- Swings a drumstick in a robot's striker, 20.4 degrees, up to 8 times a second. Datum: pivot axis in the stick's middle plane; x toward the tip, z up.
- Stick: 14.5 mm, axis at z = −15.5.
- Pivot pin: 7.99 mm, to be tight in this part. Bearing inner rings, 11.5 mm across, face it at ±10.5 mm; the fork's cheeks are 21 mm apart.
- A 2 mm crank plate in the middle plane, 13 mm round the pin, drives it with up to 0.7 N m. Its arm points backward, 20 degrees up. A 2.5 mm pin at x = −7.7 keys it.
- A separate cap clamps the stick from below with M3 screws at x = −36 and −20, 10.75 mm to each side.
- A rest pad, 10 x 16 mm, meets it from above at x = 19, z = −6.5.
- Behind x = −14, the cheeks lie above z = 12 only, and a fixed plate lies 15 mm to one side.
- 50 N sideways knock, 227 mm out.
- 6 a year.

It has to be light, because the coil accelerates it at every stroke, and it joins a hub, a slot and a clamp. I print it in PA12 powder as one piece.

The hub is 22 mm across and 19 mm wide. Small cones on its ends lead it between the bearings and touch only their inner rings, with 0.2 mm of play a side. The bore is reamed to 7.9 mm and grips the 7.99 mm pin. A slot 2.3 mm wide takes the crank, and the key pin crosses hub and crank, so the drive doesn't rely on friction.

A half groove holds the stick over 66 mm, which helps against the sideways knock. The clamp behind the hub is 28.5 mm wide and swings 0.75 mm clear of the fixed plate. Four M3 inserts take the cap's screws. In front, the nose's flat top meets the rest pad. It is only 1.75 mm thick over the groove, but the stick backs it.

The part in CadQuery (millimetres):

```python
"""Stick holder."""

import cadquery as cq

INSERT_HOLE = {3: 4, 4: 5}  # seats of heat-set inserts
LONG_INSERT = 6
LEAD_IN = 0.5
STICK_D = 14.5
STICK_DROP = 15.5
FORK_W = 30
FORK_GAP = 21
FORK_INNER = FORK_W / 2  # from the stick to the fixed plate
HUB_D, HUB_W, HUB_BOSS, HUB_PLAY, HUB_BORE, HUB_POCKET = 22, 19, 11, 0.2, 7.9, 2.3
CRANK_EYE = 6.5
KEY_PIN = 2.5
KEY_X = -7.7
HOLDER_TOP, HOLDER_NECK, HOLDER_NOSE, CLAMP_FROM, CLAMP_TO, CLAMP_GAP, CLAMP_HALF = -6.5, -3, 24, -42, -14, 1, 10
CLAMP_CLEAR, CLAMP_EDGE = 0.75, 3.5  # the clamp swings so far from the fixed plate; its screws stand a washer's radius inside its sides
CLAMP_W = 2 * (FORK_INNER - CLAMP_CLEAR)
CLAMP_SCREWS = [(x, k * (CLAMP_W / 2 - CLAMP_EDGE)) for x in (CLAMP_FROM + 6, CLAMP_TO - 6) for k in (-1, 1)]

HUB_END = FORK_GAP / 2 - HUB_PLAY

split, boss, pocket = CLAMP_GAP / 2 - STICK_DROP, HUB_END - HUB_W / 2, CRANK_EYE + 0.2

holder = (
    cq.Workplane("XY", origin=(CLAMP_FROM, 0, split))
    .box(CLAMP_TO - CLAMP_FROM, CLAMP_W, CLAMP_HALF, centered=(False, True, False))
    .edges("|Z")
    .fillet(2)
)
for end, top in ((HOLDER_NOSE, HOLDER_TOP), (0, HOLDER_NECK)):
    holder = holder.union(
        cq.Workplane("XY", origin=(CLAMP_TO, 0, split))
        .box(end - CLAMP_TO, HUB_W, top - split, centered=(False, True, False))
    )

# the boss leads the hub into the fork, and faces an inner ring
hub = (
    cq.Workplane("XY")
    .polyline([
        (0, -HUB_END),
        (HUB_BOSS / 2, -HUB_END),
        (HUB_BOSS / 2 + boss, -HUB_W / 2),
        (HUB_D / 2, -HUB_W / 2),
        (HUB_D / 2, HUB_W / 2),
        (HUB_BOSS / 2 + boss, HUB_W / 2),
        (HUB_BOSS / 2, HUB_END),
        (0, HUB_END),
    ])
    .close()
    .revolve(360, (0, 0, 0), (0, 1, 0))
)
crank_slot = (
    cq.Workplane("XY", origin=(CLAMP_TO, 0, -pocket))
    .box(pocket - CLAMP_TO, HUB_POCKET, HUB_D, centered=(False, True, False))  # for the crank
)
bore = (
    cq.Workplane("XY")
    .polyline([
        (0, -HUB_END),
        (HUB_BORE / 2 + LEAD_IN, -HUB_END),
        (HUB_BORE / 2, -HUB_END + LEAD_IN),
        (HUB_BORE / 2, HUB_END - LEAD_IN),
        (HUB_BORE / 2 + LEAD_IN, HUB_END),
        (0, HUB_END),
    ])
    .close()
    .revolve(360, (0, 0, 0), (0, 1, 0))
)
key = cq.Workplane("XZ").center(KEY_X, 0).circle(KEY_PIN / 2).extrude(FORK_GAP / 2, both=True)
stick = cq.Workplane("YZ").center(0, -STICK_DROP).circle(STICK_D / 2).extrude(-CLAMP_FROM, both=True)
inserts = (
    cq.Workplane("XY", origin=(0, 0, split))
    .pushPoints(CLAMP_SCREWS)
    .circle(INSERT_HOLE[3] / 2)
    .extrude(LONG_INSERT + 2)
)

result = holder.union(hub).cut(crank_slot).cut(bore).cut(key).cut(stick).cut(inserts)
```
